We need the panel that customers touch on a drinks kiosk. Positions are from the cabinet's centre line and the floor, in mm.

- It shows through a surround opening 1,416 wide whose lower edge is at 584. M6 studs hold it at x ±728, heights 610 and 940.
- The window frame above starts at 1,017.5. The cabinet is 1,500 wide.
- Two rails of the cabinet's frame lie against its back, at heights 542 to 582 and 974 to 1,014.
- Tunnels welded behind it, inside sizes: two of 204 square, corners R16, at (±400, 758); one of 314 × 76, R14, at (0, 931); one of 126 square, R14, at (0, 749).
- Readers with 90 bodies and 108 flanges at (±163, 753).
- Receipt bezel of 96 × 34 at (0, 638); its mouth is 78 × 18.
- Screen pods: M6 bolts at x ±400 ±80, heights 920 and 960; cable grommets for 32 holes at (±400, 940).
- Thin light leads pass 112 below the square hatches' centres and 48 below the wide pocket's.

Hands lean on it. 120 a year.

Hands lean on this panel and tunnels are welded to it, so it is one flat sheet of 2 mm DC01, laser cut and powder coated after welding. One cut places every opening relative to the others. The frame's rails back it along the top and the bottom, so under a hand it spans only the 392 mm between them.

The sheet is 1,496 wide and runs from 572 to 1,017. That laps the surround's lower edge by 12 mm and leaves a 0.5 mm joint under the window frame.

Tunnel openings equal the tunnels' inside sizes, so no step shows. Reader holes are 91, 1 mm over the bodies and well under the flanges. The receipt cut-out is 86.5 × 26.5: it clears the bezel's mouth and leaves at least 3.7 mm all round for glue. M6 holes are 7 mm, which takes up the welded studs' scatter. Light leads get 9 mm holes, 5.5 mm from the opening's edge.

The outline and the large openings get a 0.3 mm edge break, because fingers meet them. Holes under screws and grommets are left as cut.

The part in build123d (millimetres):

```python
"""Console."""

from build123d import *

WIDTH = 1500
SKIN = 2
EDGE_BREAK, HOLE_RIM = 0.3, 110  # on cut edges that a hand meets; a shorter rim lies under a screw, grommet or lit rim
TUBE = 40
POST_X = WIDTH / 2 - SKIN - TUBE / 2
FRONT_STUDS = (240, 430, 610, 940, 1080, 1820)  # heights of the surround's studs
UPPER_OPENING = (584, 1882)
CONSOLE_TOP = 1017
STATION_X = 400
HATCH = 204
HATCH_R = 16
HATCH_Z = 758
POCKET = (314, 76)
POCKET_Z = 931
POCKET_R = 14
POCKET_RIM = 20
RECESS = 126
RECESS_Z = 749
READER_X = 163
READER_Z = 753
READER_BODY = 90
SLOT = (96, 34)
SLOT_Z = 638
POD_BOLTS = [(x, z) for x in (-80, 80) for z in (920, 960)]
POD_CABLE_Z = 940
GROMMET = 32


def middle(pair):
    return (pair[0] + pair[1]) / 2


def span(pair):
    return pair[1] - pair[0]


def break_edges(sheet, across, size):
    """Chamfers a sheet's outline and openings on both faces, or a tube's two ends. Size 0 leaves the blank as the laser cuts it."""
    if size:
        back, *_, face = sheet.faces().sort_by(across)
        chamfer([edge for wire in back.wires() + face.wires() if wire.length > HOLE_RIM for edge in wire.edges()], size)


def circles(points, d, mode=Mode.ADD):
    with Locations(*points):
        Circle(d / 2, mode=mode)


def punch(points, d):
    circles(points, d, Mode.SUBTRACT)


def front_studs(heights):
    return [(s * POST_X, z) for z in heights for s in (-1, 1)]


def rim_lead(h):
    """Where the lead of a lit rim passes through to its LEDs."""
    return 0, -h / 2 - POCKET_RIM / 2


edge = EDGE_BREAK

with BuildPart() as console:
    with BuildSketch(Plane.XZ):
        heights = (UPPER_OPENING[0] - 12, CONSOLE_TOP)
        with Locations((0, middle(heights))):
            Rectangle(WIDTH - 2 * SKIN, span(heights))
        with Locations((-STATION_X, HATCH_Z), (STATION_X, HATCH_Z)):
            RectangleRounded(HATCH, HATCH, HATCH_R, mode=Mode.SUBTRACT)
            punch([rim_lead(HATCH)], 9)
        with Locations((0, POCKET_Z)):
            RectangleRounded(*POCKET, POCKET_R, mode=Mode.SUBTRACT)
            punch([rim_lead(POCKET[1])], 9)
        with Locations((0, RECESS_Z)):
            RectangleRounded(RECESS, RECESS, POCKET_R, mode=Mode.SUBTRACT)
        with Locations((0, SLOT_Z)):
            Rectangle(SLOT[0] - 9.5, SLOT[1] - 7.5, mode=Mode.SUBTRACT)
        punch([(-READER_X, READER_Z), (READER_X, READER_Z)], READER_BODY + 1)
        punch([(-STATION_X, POD_CABLE_Z), (STATION_X, POD_CABLE_Z)], GROMMET)
        punch(front_studs(FRONT_STUDS[2:4]) + [(s * STATION_X + x, z) for s in (-1, 1) for x, z in POD_BOLTS], 7)
    extrude(amount=SKIN)
    break_edges(console, Axis.Y, edge)

result = console.part
```
